Four of these, 80,000 a year, hold the two steel frame plates of a switch mechanism 22 mm apart; the plates are 2.5 mm thick with 6.1 mm holes, and there is 2 mm of free depth beyond each. From the axis of the handle shaft, seen from the front, they stand 20 mm above, 43.5 mm below and 17 mm to either side, and 90 mm to the right and 19.1 mm below. The last also carries the 8.2 mm eye of a spring guide at mid-height, with up to 985 N, while the upper one stops a disc on the shaft whose stop faces pass 4.1 mm from the post's centre: a hand's 32 N m arrives there as 1,600 N, 3.2 mm in front of the rear plate.

One post has to serve as spacer, pivot and stop, so the two loaded places set its size. The body is 8 mm in diameter, which lets the guide's eye swing with 0.2 mm of play and leaves 0.1 mm to the disc's stop faces. With the spring at mid-span it bends to 985 x 24.5 / 4 / 50.3 = 120 MPa.

The body is 22 mm long between two shoulders, so the plates' distance comes from the part itself. The 6 mm ends pass through the plates and are riveted to heads 8.4 mm across and 1.2 mm high, which fit the free depth. If one end takes the whole stop load, it shears at 1,600 / 28.3 = 57 MPa.

Cold heading forms the steps from wire without chips, which suits 80,000 a year. 23MnB4 is made for heading and is left unhardened so that both ends can be riveted. Zinc plating protects it.

The part in build123d (millimetres):

```python
"""Post."""

from contextlib import contextmanager
from build123d import *

DRAFT = 0.6
PLATE_T, REAR_PLATE_Z, FRONT_PLATE_Z = 2.5, -6.5, 18
PLATE_GAP = FRONT_PLATE_Z - REAR_PLATE_Z - PLATE_T
POST_D = 8
POST_END_D = 6
RIVET_D, RIVET_H = 1.4, 0.2  # a rivet head, in diameters of its shank
POST = [(POST_END_D, PLATE_T), (POST_D, PLATE_GAP), (POST_END_D, PLATE_T)]


@contextmanager
def layer(start, end, mode=Mode.ADD, draft=DRAFT, plane=Plane.XY):
    """Sketch at start and extrude to end, narrowing by the draft."""
    with BuildSketch(plane.offset(start), mode=Mode.PRIVATE) as sketch:
        yield sketch
    way = plane.z_dir * (end - start)
    solids = [Solid.extrude(face, way) for face in sketch.sketch.faces()]
    if draft:
        neutral = Plane(plane.offset(start).origin, z_dir=way)
        solids = [s.draft(s.faces().filter_by(plane, reverse=True), neutral, draft) for s in solids]
    add(solids, mode=mode)


def straight(start, end, mode=Mode.ADD, plane=Plane.XY):
    return layer(start, end, mode, 0, plane)


def discs(d, *places, mode=Mode.ADD):
    with Locations(*(places or [(0, 0)])):
        Circle(d / 2, mode=mode)


steps = POST
rivets = (0, -1)

with BuildPart() as pin:
    z = 0
    for d, length in steps:
        with straight(z, z + length):
            discs(d)
        z += length
    for end in rivets:
        d = steps[end][0]
        with straight(*((z, z + RIVET_H * d) if end else (0, -RIVET_H * d))):
            discs(RIVET_D * d)

result = pin.part
```
